- Job: second reduction in a micro servo. It turns loosely on the stem of the output gear, which itself turns slowly.
- Datum: own axis and underside.
- Stem: acetal, 1.4 mm, with a 0.2 mm fillet where it meets the output gear's face at 3.45 mm.
- Support: a hollow post 3.4 mm across, its top at 0.4 mm. In assembly this gear goes on before the stem and must stay in line by itself.
- Driver: nylon pinion, 10 teeth of module 0.25, 6.0 mm away, tip diameter 3.18, teeth 0.46 thick on the pitch circle, from -0.2 to 1.2 mm.
- Driven: acetal wheel, 32 teeth of module 0.3, 6.0 mm away on the same side, 9.9 mm across, teeth 0.33 thick, from 1.2 to 3.2 mm.
- Housing walls and posts come within 5.05 mm of the axis.
- Runs at 1,310 rpm, with 16 N·mm when jammed, greased, in damp air.
- Yearly need: 2,000,000.

An acetal stem asks for a different plastic around it, so this gear is nylon 6, moulded in one with its pinion.

**Staying upright.** A recess 3.6 mm across and 0.4 deep drops over the post. It holds the gear in line until the stem arrives, and its roof is the resting face.

**Teeth.** The 6.0 mm centres give 38 teeth on the wheel and 8 on the pinion. The wheel is 9.8 mm across, inside the 5.05 mm limit, and 1.0 mm thick, so it passes 0.2 mm under the driven wheel. Driver and wheel both swell in damp air, hence 0.06 mm of tip clearance there.

**Bore.** It is 1.44 mm, 0.04 over the stem. The upper mouth widens by 0.2 mm a side to clear the stem's fillet.

The pinion sees 16 / 1.2 = 13 N. Only 0.29 mm of wall is left between its roots and the bore, the price of a stem through an 8-tooth pinion. At the upper mouth it is 0.09 mm, but that lies above the driven wheel.

The part in CadQuery (millimetres):

```python
"""Second gear."""

from math import acos, cos, hypot, pi, radians, sin, tan
import cadquery as cq

LEAD_IN = 0.15
MESH_1, MESH_2, MESH_3, MESH_4 = (0.2, 9, 47), (0.25, 10, 38), (0.3, 8, 32), (0.4, 7, 23)
TOOTH_FORM = {MESH_1: (1.95, 1.4, 0.6, 0.2), MESH_2: (1.85, 1.35, 0.6, 0.16), MESH_3: (1.95, 1.4, 0.5, 0.1), MESH_4: (1.8, 1.25, 0.55, 0.08)}
PINION_FILLET, WHEEL_ROOT_ROUND = 0.25, 0.6  # in modules
TIP_CLEARANCE = {MESH_1: 0.06, MESH_2: 0.06, MESH_3: 0.04, MESH_4: 0.04}  # more where both gears are nylon
PRESSURE_ANGLE = 20
FLANK_POINTS = (0, 0.1, 0.3, 0.6, 1)  # shares of a flank's height, closer where the involute bends most
GEAR_2_Z = 17.3
OUTPUT_Z = 20.75
FACE_2 = 1.0
STEM_PLAY = 0.04
POST_D = 3.4
SPIGOT_H, SPIGOT_PLAY = 0.4, 0.2  # the post enters gear 2, and holds it in line until the stem comes
STEM_D = 1.4
STEM_ROOT_R = 0.2


def polar(r, angle):
    return r * cos(angle), r * sin(angle)


def involute_teeth(module, teeth, thickness, addendum, mate_addendum, clearance, root_round, first):
    """Spur teeth; the first one points that many degrees from +X. Each gap's floor is an arc that rises by root_round at the flanks."""
    alpha = radians(PRESSURE_ANGLE)
    pitch_r = module * teeth / 2
    base_r = pitch_r * cos(alpha)
    tip_r, root_r = pitch_r + module * addendum, pitch_r - module * mate_addendum - clearance
    round_r = root_r + module * root_round
    foot_r = max(base_r, round_r)

    def half(r):
        roll = acos(min(base_r / r, 1))
        return thickness / teeth + tan(alpha) - alpha - tan(roll) + roll

    flank = [foot_r + share * (tip_r - foot_r) for share in FLANK_POINTS]
    step = 2 * pi / teeth
    outline = cq.Workplane("XY").moveTo(*polar(round_r, radians(first) - half(foot_r)))
    for k in range(teeth):
        a = radians(first) + k * step
        if foot_r > round_r:
            outline = outline.lineTo(*polar(foot_r, a - half(foot_r)))
        outline = (
            outline
            .spline([polar(r, a - half(r)) for r in flank[1:]], includeCurrent=True)
            .threePointArc(polar(tip_r, a), polar(tip_r, a + half(tip_r)))
            .spline([polar(r, a + half(r)) for r in flank[-2::-1]], includeCurrent=True)
        )
        if foot_r > round_r:
            outline = outline.lineTo(*polar(round_r, a + half(foot_r)))
        outline = outline.threePointArc(polar(root_r, a + step / 2), polar(round_r, a + step - half(foot_r)))
    return outline.close()


def wheel_teeth(mesh, toward, width):
    """One tooth points toward the pinion."""
    tooth, pinion_addendum, addendum, backlash = TOOTH_FORM[mesh]
    teeth = involute_teeth(mesh[0], mesh[2], pi - tooth - backlash, addendum, pinion_addendum, TIP_CLEARANCE[mesh], WHEEL_ROOT_ROUND, toward)
    return teeth.extrude(width)


def pinion_teeth(mesh, toward, width):
    """One gap points toward the wheel. Its floor follows the root circle, clear of the corners of the wheel's broad tips."""
    teeth = involute_teeth(mesh[0], mesh[1], *TOOTH_FORM[mesh][:3], TIP_CLEARANCE[mesh], 0, toward + 180 / mesh[1])
    return (
        teeth.extrude(width)
        .edges("|Z")
        .sort(lambda e: hypot(e.Center().x, e.Center().y))[: 2 * mesh[1]]  # two root corners per gap
        .fillet(mesh[0] * PINION_FILLET)
    )


face = FACE_2
height = OUTPUT_Z - GEAR_2_Z
wheel = wheel_teeth(MESH_2, 0, face)
pinion = pinion_teeth(MESH_3, 0, height - face).translate((0, 0, face))
bore = STEM_D + STEM_PLAY
recess_h = SPIGOT_H
mouth = STEM_ROOT_R

gear = wheel.union(pinion)

# recess for the post, with a lead-in
gear = gear.faces("<Z").workplane(origin=(0, 0, 0)).hole(POST_D + SPIGOT_PLAY, recess_h)
gear = gear.faces("<Z").edges(cq.selectors.NearestToPointSelector((0, 0, 0))).chamfer(LEAD_IN)

# bore for the stem, with a mouth at each end
gear = gear.faces(">Z").workplane(origin=(0, 0, height)).cskHole(bore, bore + 2 * mouth, 90)
gear = gear.edges(
    cq.selectors.BoxSelector((-bore, -bore, recess_h - 0.1), (bore, bore, recess_h + 0.1), boundingbox=True)
).chamfer(mouth)

result = gear
```
